Copper fuse jaws lose their grip when they run warm. This piece goes over them from behind and keeps them pressed on the cap of the fuse link.

Datum: the middle of the inner face of the jaws' floor, z along the jaws.

- The copper forms a U, 25.4 mm wide over its outer faces when a link is in. Its floor's back lies at z −1.6, and its outer corners have a 3.2 mm radius.
- The jaws are 13 mm wide and straight up to z 14.8 at least; beyond that they flare outwards. On half of the contacts one edge of the jaws slants inwards from z 12.6, and at z 14 it is 5.5 mm from the middle.
- Press each jaw with about 40 N near the end of the straight part, for years, in a cabinet at 40 °C plus the contacts' own heat.
- It must hold itself on the jaws, without fasteners.
- Case walls stand 15.7 mm to each side of the middle.
- Yearly need: 300,000.

The force has to last at a temperature where copper creeps, so I choose hard stainless 301 strip. It also needs no plating. The piece is cut off and formed into a U, with both legs overbent so that they press inwards once fitted.

The strip is 0.8 mm thick and 10 mm wide. At 40 N on the end of a leg, 16 mm from the floor, the bending stress is 40 x 16 / (10 x 0.8² / 6) = 600 MPa, well within what hard 301 carries.

The model shows the free form. A force of 40 N opens each leg by about 2.1 mm at its end, the bending of the corner and floor included, so the legs' ends stand 25.4 - 2 x 2.1 = 21.2 mm apart inside. With ends only 0.1 mm inside the copper's outer faces, the spring would press with about 2 N, not 40 N.

Overbend alone is not enough. On a floor just as wide as the copper, the legs would bear near their roots and their ends would press on nothing. The corners are therefore drawn 0.5 mm farther out on each side, which keeps the fitted legs off the copper up to their ends. For fitting, a tool spreads the legs just past the copper's width, because their ends would catch on its corners.

The inside bend radius is 3.2 mm. That is four thicknesses, which hard strip can take, and it clears the copper's outer corners. The legs end at z 14, short of the flares, so they bear on straight copper. Over its corners the fitted spring is about 27.5 mm wide, which leaves about 2 mm to each case wall. As the legs open, the floor arches by about 0.35 mm and its ends move back, so I ask the designer of the case's shell to set the rib behind it 0.3 mm farther back.

The model, in FreeCAD:

```python
"""Clip spring, in its free form."""

import FreeCAD as App
import Part
from FreeCAD import Vector
import math

CAP_D = 22.2
COPPER = 1.6
BAND, BAND_BEND, BAND_WIDTH, BAND_LENGTH = 0.8, 3.2, 10, 14  # clip spring
OVERBEND, ROOT_ROOM = 2.1, 0.5  # each leg's end presses with 40 N, and its root stays off the copper


def mirrored(half):
    return [Vector(-p.x, p.y, p.z) for p in reversed(half)] + half


BAND_X = (CAP_D + BAND) / 2 + COPPER
width = BAND_WIDTH
thickness = BAND
radius = BAND_BEND

# centre line of the right half: corner, end and the bend between them
corner = Vector(BAND_X + ROOT_ROOM, -width / 2, -COPPER - BAND / 2)
end = Vector(BAND_X - OVERBEND, -width / 2, BAND_LENGTH)
along = (end - corner).normalize()
down = Vector(0, 0, -1)
outward = Vector(along.z, 0, -along.x)
bend = radius + thickness / 2
setback = bend / math.tan(math.acos(-along.x) / 2)
centre = corner + Vector(-setback, 0, bend)


def strip_side(r):
    """Edges of one side of the strip, with bends of radius r, and its two ends."""
    p = mirrored([
        centre + down * r,
        centre + (down + outward).normalize() * r,
        centre + outward * r,
        end + outward * (r - bend),
    ])
    edges = [
        Part.LineSegment(p[0], p[1]).toShape(),
        Part.Arc(p[1], p[2], p[3]).toShape(),
        Part.LineSegment(p[3], p[4]).toShape(),
        Part.Arc(p[4], p[5], p[6]).toShape(),
        Part.LineSegment(p[6], p[7]).toShape(),
    ]
    return edges, p[0], p[7]


inner, inner_left, inner_right = strip_side(radius)
outer, outer_left, outer_right = strip_side(radius + thickness)
right_cap = Part.LineSegment(inner_right, outer_right).toShape()
left_cap = Part.LineSegment(outer_left, inner_left).toShape()
outline = Part.Wire(inner + [right_cap] + outer[::-1] + [left_cap])
strip = Part.Face(outline).extrude(Vector(0, width, 0))

result = strip
Part.show(result)
```
